A spraying drone carries its pump on two tubes that run back from the belly to the rear rail of its guard. This part joins one tube to the rail.

- Rail: 7 mm aluminium tube, running straight through. It has no hole here and must not get one.
- Pump tube: 8 × 1 mm aluminium, square to the rail. Both axes lie in one plane, and the tube ends 6 mm short of the rail's axis.
- The part is threaded on the rail before the guard is closed, and must slide until the tubes are lined up.
- Load: 5 N downward from the pump in a hard landing. A bump against a wall behind pushes along the tube with 120 N.
- Outdoors, wet with alkaline spray.
- 20 a year.

At 20 a year a mould doesn't pay, and a ring crossed by a socket is awkward to mill. It is printed from PA12 powder, which also stands the alkaline spray.

The rail passes through a 16 mm long ring with a 7.3 mm bore. A 2 mm slit and an M2.5 screw through two ears close it. Taking up the 0.3 mm of play shortens the bore's circumference by 0.9 mm, so the slit never shuts. The rail stays undrilled.

The tube is bonded 18 mm deep in an 8.3 mm socket. It stands on the socket's floor, which leaves 2.35 mm to the rail's bore. The bump presses 120 N on the tube's end, 22 mm² of metal, or 5.5 MPa. Nylon takes that easily.

The socket's wall is just over 2 mm. The ears lie on the far side of the rail, clear of the tube.

The part in FreeCAD (millimetres):

```python
"""Outrigger tee."""

import FreeCAD as App
import Part
from FreeCAD import Vector

X, Y, Z = Vector(1, 0, 0), Vector(0, 1, 0), Vector(0, 0, 1)
PRINT_SLIT = 2
PRINT_FIT = 0.3
RAIL_D = 7
OUTRIGGER_D = 8
TEE_L, TEE_WALL, TEE_FLOOR, TEE_SOCKET, TEE_PINCH, TEE_EAR = 16, 2.2, 6, 18, 8, 8


def rod(d, at, along, length):
    """A cylinder from a point along a direction."""
    return Part.makeCylinder(d / 2, length, at, along)


def block(low, high):
    """A box between two corners."""
    size = Vector(*high) - Vector(*low)
    return Part.makeBox(size.x, size.y, size.z, Vector(*low))


d = OUTRIGGER_D

part = rod(RAIL_D + 2 * TEE_WALL + 1, X * (-TEE_L / 2), X, TEE_L)
part = part.fuse(rod(d + 2 * TEE_WALL, Y * 3, Y, TEE_FLOOR + TEE_SOCKET - 3))
part = part.fuse(block((-TEE_EAR / 2, -TEE_PINCH - TEE_EAR / 2, -TEE_EAR / 2), (TEE_EAR / 2, 0, TEE_EAR / 2)))
part = part.removeSplitter()
part = part.cut(rod(RAIL_D + PRINT_FIT, X * -TEE_L, X, 2 * TEE_L))
part = part.cut(rod(d + PRINT_FIT, Y * TEE_FLOOR, Y, TEE_SOCKET))
part = part.cut(block((-TEE_L, -2 * TEE_PINCH, -PRINT_SLIT / 2), (TEE_L, 0, PRINT_SLIT / 2)))
part = part.cut(rod(2.5 + PRINT_FIT, Vector(0, -TEE_PINCH - 1, -TEE_EAR), Z, 2 * TEE_EAR))

result = part.removeSplitter()
Part.show(result)
```
